- Drives one 200 mm propeller of a small quadcopter from a fast motor, at 8.625 to 1.
- Datum: rotor axis, z = 0 on the top face of the upper bearing.
- Pinion: steel, 8 teeth, module 0.5, 20°, profile shift +0.35, outside 5.35 mm. Its axis is 19.25 mm from the rotor's, its teeth from z = 1 to 6.
- Shaft: 1.995 mm, slides through by hand.
- Bearing: only the inner ring, 2 to 3.2 mm in diameter, may be touched.
- Propeller: its hub rests at z = 7.5. Two 4.5 mm pegs, 10 mm either side of the axis, reach down to z = 3.5 and take the torque. It must not seat in any wrong position.
- A screw head stands up to z = 1.3, between 13 and 16.3 mm from the axis.
- Torque 0.026 N m for good, 0.039 for seconds. Speed up to 4,750 rpm.
- Outdoors in damp air, without lubricant. Forty a year.

Running dry against steel, at low load, points to nylon. The peak tooth force is only 0.039/0.01725 = 2.3 N, so a 3 mm face is enough, and the pinion overlaps it on both sides. Forty a year don't pay for a mould, so I turn the blank, mill the openings and hob the 69 teeth on the finished bore.

PA6 swells in damp air. A profile shift of -0.6 leaves 0.25 mm at tips and roots, and 0.16 mm of backlash when dry.

A 7 mm hub lifts the wheel 2.5 mm, which clears the screw head by 1.2 mm. It ends in a 3 mm spigot, so only the inner ring is touched.

The pegs enter 4 mm into 4.7 mm sockets in a raised bar, at about 2 N each. The wheel is spoked to save mass, but open windows could swallow a peg an eighth of a turn out. A 1.6 mm ring at the pegs' radius prevents that.

CAD program (CadQuery, mm):

```python
"""Main gear. Spoked wheel with a raised bar, whose two sockets take the propeller's pegs. Here z = 0 is the underside of the toothed rim, 2.5 mm above the bearing's top face."""

import math
import cadquery as cq

MODULE = 0.5
GEAR_TEETH = 69
PRESSURE_ANGLE = 20
GEAR_SHIFT, GEAR_BACKLASH = -0.6, 0.05  # hobbed deep, with room at flanks, tips and roots for the nylon to swell
GEAR_WIDTH = 3
GEAR_TOP = 5
GEAR_RIM_BORE, GEAR_SPOKE, GEAR_RING, GEAR_WINDOW_R = 29, 3, 1.6, 1.6
GEAR_HUB_D, GEAR_HUB_LENGTH, GEAR_BAR_WIDTH, GEAR_SOCKET_D, GEAR_CHAMFER = 7, 2.5, 7.6, 4.7, 0.3
SPIGOT_D, SPIGOT_LENGTH = 3, 0.6  # bears on the inner ring only
GEAR_BORE = 2.03  # reamed; the gear slides on the rotor shaft
PEG_RADIUS = 10
GEAR_WINDOWS = ((0, PEG_RADIUS - GEAR_RING / 2), (PEG_RADIUS + GEAR_RING / 2, GEAR_RIM_BORE / 2))  # radii, inside and outside the ring


def polar(radius, angle):
    return radius * math.cos(math.radians(angle)), radius * math.sin(math.radians(angle))


def toothed(teeth, shift, backlash):
    """The outline of an involute wheel, with a tooth on +x."""
    pitch_r, pressure = MODULE * teeth / 2, math.radians(PRESSURE_ANGLE)
    base_r, tip_r, root_r = pitch_r * math.cos(pressure), pitch_r + MODULE * (1 + shift), pitch_r - MODULE * (1.25 - shift)
    thickness = MODULE * (math.pi / 2 + 2 * shift * math.tan(pressure)) - backlash

    def half_angle(r):
        roll = math.acos(min(base_r / r, 1))
        return math.degrees(thickness / (2 * pitch_r) + math.tan(pressure) - pressure - math.tan(roll) + roll)

    middle_r = (root_r + tip_r) / 2
    root, middle, tip = half_angle(root_r), half_angle(middle_r), half_angle(tip_r)
    step = 360 / teeth
    outline = cq.Workplane("XY").moveTo(*polar(root_r, -root))
    for k in range(teeth):
        a = k * step
        outline = (
            outline.threePointArc(polar(middle_r, a - middle), polar(tip_r, a - tip))
            .lineTo(*polar(tip_r, a + tip))
            .threePointArc(polar(middle_r, a + middle), polar(root_r, a + root))
            .lineTo(*polar(root_r, a + step - root))
        )
    return outline.close()


def gear_windows():
    """The openings between the spokes. A ring runs through them under the pegs, so that the propeller seats only in its sockets."""
    (_, ring_inside), (ring_outside, rim) = GEAR_WINDOWS
    return (
        cq.Sketch()
        .circle(rim)
        .circle(ring_outside, mode="s")
        .circle(ring_inside)
        .rect(GEAR_RIM_BORE, GEAR_BAR_WIDTH, mode="s")
        .rect(GEAR_SPOKE, GEAR_RIM_BORE, mode="s")
        .vertices()
        .fillet(GEAR_WINDOW_R)
        .reset()
    )


windows = cq.Workplane("XY").placeSketch(gear_windows()).extrude(GEAR_WIDTH)
bar = (
    cq.Workplane("XY", origin=(0, 0, GEAR_WIDTH))
    .slot2D(2 * PEG_RADIUS + GEAR_HUB_D, GEAR_HUB_D)
    .extrude(GEAR_TOP - GEAR_WIDTH)
)
hub = cq.Workplane("XY").circle(GEAR_HUB_D / 2).extrude(-(GEAR_HUB_LENGTH - SPIGOT_LENGTH))
spigot = cq.Workplane("XY").circle(SPIGOT_D / 2).extrude(-GEAR_HUB_LENGTH)

gear = (
    toothed(GEAR_TEETH, GEAR_SHIFT, GEAR_BACKLASH)
    .extrude(GEAR_WIDTH)
    .cut(windows)
    .union(bar)
    .union(hub)
    .union(spigot)
    .faces(">Z")
    .workplane(origin=(0, 0, GEAR_TOP))
    .hole(GEAR_BORE)
    .pushPoints([(PEG_RADIUS, 0), (-PEG_RADIUS, 0)])
    .hole(GEAR_SOCKET_D)
)
gear = gear.faces(">Z").edges("%CIRCLE").filter(lambda e: e.IsClosed()).chamfer(GEAR_CHAMFER)

result = gear
```
